Join a prosthetic hand's flat palm frame to its round wrist; 100 a year. Zero is the wrist's centre, x toward the elbow, y toward the thumb, z up. The frame's two plates have outer faces at z = ±12.5 and rear edges at x = -11, from y -19 to 19.5, and an M3 thread each at x -17, y 0. Between them a gearbox ends at x = -11, with a 13.5 mm boss at y = -5 that goes on to x = -5. From behind comes the wrist body: a 41.00 mm bore from x = -6 to 2.2, with a 2.5 mm dowel 18.25 above the axis that reaches forward to x = -6.8. An M2.5 screw comes in through it from the thumb side at x = -0.5. Just in front of that body a soft cover's bead, 2 mm wide and 41.5 in bore, must be held without being nicked. A 3 kg load at the fingertips gives 4.7 N m at the M3 screws.

Most of it is round, so I turn it from 6061-T6 and then mill the two lugs that reach forward over the plates. Each lug is 28 mm wide and 2.95 mm thick, with a countersunk M3 hole. The plates' rear edges bear on the 46 mm flange. With the load toward the thumb they do so 19 mm off the axis, and each screw takes 4700 / 19 / 2 = 124 N; with the load sideways, one screw takes 4700 / 23.5 = 200 N.

Behind the flange a groove, 43 mm across and 2.5 wide, stretches the bead by 1.5 mm; the wrist body closes it from behind. The register is 41.06 mm, a press fit of 0.06 mm. A 2.6 mm hole finds the dowel before the press begins, and an M2.5 thread in the wall lets the side screw lock the joint. The bore is 24 mm in front, which clears the boss by 0.25 mm, and 32 mm behind. Tumbling rounds the edges near the bead before anodising.

The model, in OpenSCAD:

```openscad
// Wrist adapter, drawn along the lathe's axis: z here is the brief's x, toward the elbow, and x here is the brief's -z; y and zero are the same.

$fn = 180;
eps = 0.01;

REGISTER_PRESS = 0.06;
END_PLAY = 0.1;
LEAD_IN = 0.3;
CLEAR_M3 = 3.4;  // ISO 273 clearance hole
SUNK = 2.24;  // ISO 10642 head, in diameters
DRILL_POINT = 140;
GAP = 19;
PLATE_T = 3;
OUTSIDE = GAP / 2 + PLATE_T;
REAR_X = -11;  // rear edge of the plates
LUG_SCREW = [-17, 0];
WRIST_D = 48;
BODY_FRONT = -6;
FLANGE_D = 46;
CUFF_GROOVE_D = 43;
CUFF_GROOVE_X = -8.5;
LUG_W = 28;
LUG_FRONT = -22;
LUG_OUTSIDE = 15.5;
LUG_R = 1.4;
LUG_EDGE = 0.5;
REGISTER_D = 41;
REGISTER_END = 2;
REGISTER_BORE = 32;
REGISTER_EDGE = 0.5;
ADAPTER_FLOOR = -8;
ADAPTER_BORE = 24;
CLOCK_AT = [-18.25, 0];
CLOCK_HOLE = 2.6;
CLOCK_DEPTH = 9.5;
SADDLE_X = -0.5;  // the side screw

// Drills down from the origin, to depth at full diameter. mouth: the countersink's diameter.
module drill(d, depth, mouth = 0) {
    point = d / 2 / tan(DRILL_POINT / 2);
    top = mouth > 0
        ? [[mouth / 2, eps], [mouth / 2, 0], [d / 2, (d - mouth) / 2]]
        : [[d / 2, eps]];
    rotate_extrude()
        polygon(concat([[0, eps]], top, [[d / 2, -depth], [0, -depth - point]]));
}

module body() {
    register_r = (REGISTER_D + REGISTER_PRESS) / 2;
    rotate_extrude()
        polygon([
            [ADAPTER_BORE / 2, ADAPTER_FLOOR],
            [REGISTER_BORE / 2, ADAPTER_FLOOR],
            [REGISTER_BORE / 2, REGISTER_END - LEAD_IN],
            [REGISTER_BORE / 2 + LEAD_IN, REGISTER_END],
            [register_r - REGISTER_EDGE, REGISTER_END],
            [register_r, REGISTER_END - REGISTER_EDGE],
            [register_r, BODY_FRONT],
            [CUFF_GROOVE_D / 2, BODY_FRONT],
            [CUFF_GROOVE_D / 2, CUFF_GROOVE_X],
            [FLANGE_D / 2, CUFF_GROOVE_X],
            [FLANGE_D / 2, REAR_X],
            [ADAPTER_BORE / 2, REAR_X]
        ]);
}

module lug_outline(inset = 0) {
    x0 = OUTSIDE + END_PLAY / 2;
    offset(r = LUG_R - inset)
        translate([x0 + LUG_R, -LUG_W / 2 + LUG_R])
            square([LUG_OUTSIDE - x0 - 2 * LUG_R, LUG_W - 2 * LUG_R]);
}

module lug() {
    difference() {
        hull() {
            translate([0, 0, LUG_FRONT])
                linear_extrude(LUG_EDGE)
                    lug_outline(LUG_EDGE);
            translate([0, 0, LUG_FRONT + LUG_EDGE])
                linear_extrude(REAR_X - LUG_FRONT - LUG_EDGE + eps)
                    lug_outline();
        }
        translate([LUG_OUTSIDE, LUG_SCREW[1], LUG_SCREW[0]])
            rotate([0, 90, 0])
                drill(CLEAR_M3, LUG_OUTSIDE - OUTSIDE, SUNK * 3);
    }
}

difference() {
    union() {
        body();
        for (turn = [0, 180])
            rotate(turn)
                lug();
    }
    // M2.5 for the side screw, which locks the wrist body
    translate([0, WRIST_D / 2, SADDLE_X])
        rotate([-90, 0, 0])
            drill(2.5, WRIST_D / 2 - REGISTER_BORE / 2 + 1);
    translate([CLOCK_AT[0], CLOCK_AT[1], REGISTER_END])
        drill(CLOCK_HOLE, CLOCK_DEPTH, CLOCK_HOLE + LEAD_IN);
}
```
